This shaft turns a steering fin by up to 30° either way from a servo inside an underwater vehicle's tail, through seals that hold 1.0 MPa. Measured outward from the hull's axis, a servo coupler has a 3 mm slot from 39.1 to 41.4 mm, two flanged plain bearings of 8 mm bore end at 44 mm inside and 61.5 mm outside, two O-rings between them stand 7.6 mm open before the shaft enters from outside, a 0.7 mm clip for a 6 mm groove goes inside the inner flange, and the fin's 8 mm socket runs from 63.5 to 81.5 mm with an M3 set screw at 73 mm, square to the length of the coupler's slot. The fin pulls sideways with 14 N at 102 mm and the servo stalls at 1.3 N m; 120 a year, in sea water.

The sea pushes the shaft inward with 50 N, so a 12 mm collar between 61.5 and 63.5 mm rests on the outer bearing's flange, and the fin stands on the collar's other face. The clip groove at 43.2 mm stops the shaft from coming out.

Shaft and seals must survive assembly. Tang and groove have edges that would cut an O-ring, so they lie on a 7.3 mm pilot, which passes the 7.6 mm rings untouched. A 15° cone, 1.2 mm long, then opens them to the 7.95 mm journal.

The tang is 2.94 mm thick. In its slot that gives about half a degree of play each way. Any pair goes together only if tang and slot are each held to ±0.02 mm: the gap is then 0.02 to 0.10 mm, and the play at most 0.9° each way. A flat from 68 to 78 mm takes the set screw.

In bending, 14 N × 40 mm gives 11 MPa. The servo's stall asks more: 1.3 N m puts about 83 MPa of shear in the tang, which holds, as annealed 316 yields in shear at about 118 MPa. I turn it from stainless 316 at both ends, mill tang and flat, and tumble it to round the edges.

The part in CadQuery (millimetres):

```python
"""Fin stock."""

from math import radians, tan
import cadquery as cq

FIN_ROOT = 63.5
GLAND_FLOOR = 60.5
BUSH = (8, 10.03, 13, 4, 1)  # bore, outside, flange, length, flange height
STOCK_D, STOCK_TOP, STOCK_END, STOCK_FLAT, STOCK_FLAT_SPAN = 7.95, 81, 39.3, 3.3, (68, 78)
COUPLER_SLOT, TANG_PLAY = 3, 0.06
TANG, TANG_TOP, STOCK_CLIP, CLIP_GROOVE = COUPLER_SLOT - TANG_PLAY, 41.6, 43.2, 0.75
STOCK_PILOT_D, STOCK_PILOT_TOP, STOCK_LEAD_ANGLE = 7.3, STOCK_CLIP + CLIP_GROOVE, 15
STOCK_LEAD_IN = (STOCK_D - STOCK_PILOT_D) / 2 / tan(radians(STOCK_LEAD_ANGLE))
COLLAR_D, COLLAR_END = 12, GLAND_FLOOR + BUSH[4]
CLIP_ROOT = 3  # DIN 6799 size 6, for shafts of 7 to 9
EDGE = 0.3

# half section as (radius, height), from the top down
profile = [
    (0, STOCK_TOP),
    (STOCK_D / 2 - EDGE, STOCK_TOP),
    (STOCK_D / 2, STOCK_TOP - EDGE),
    (STOCK_D / 2, FIN_ROOT),
    (COLLAR_D / 2 - EDGE, FIN_ROOT),
    (COLLAR_D / 2, FIN_ROOT - EDGE),
    (COLLAR_D / 2, COLLAR_END + EDGE),
    (COLLAR_D / 2 - EDGE, COLLAR_END),
    (STOCK_D / 2, COLLAR_END),
    (STOCK_D / 2, STOCK_PILOT_TOP + STOCK_LEAD_IN),
    (STOCK_PILOT_D / 2, STOCK_PILOT_TOP),
    (CLIP_ROOT, STOCK_PILOT_TOP),
    (CLIP_ROOT, STOCK_CLIP),
    (STOCK_PILOT_D / 2, STOCK_CLIP),
    (STOCK_PILOT_D / 2, STOCK_END + EDGE),
    (STOCK_PILOT_D / 2 - EDGE, STOCK_END),
    (0, STOCK_END),
]
stock = cq.Workplane("XZ").polyline(profile).close().revolve(360, (0, 0), (0, 1))

flat = (
    cq.Workplane("XY", origin=(0, STOCK_FLAT, STOCK_FLAT_SPAN[0]))
    .box(8, 2, STOCK_FLAT_SPAN[1] - STOCK_FLAT_SPAN[0], centered=(True, False, False))
)
tang_sides = (
    cq.Workplane("XY", origin=(0, 0, TANG_TOP))
    .pushPoints([(0, way * (TANG / 2 + 2)) for way in (1, -1)])
    .rect(8, 4)
    .extrude(-5)
)

result = stock.cut(flat).cut(tang_sides)
```
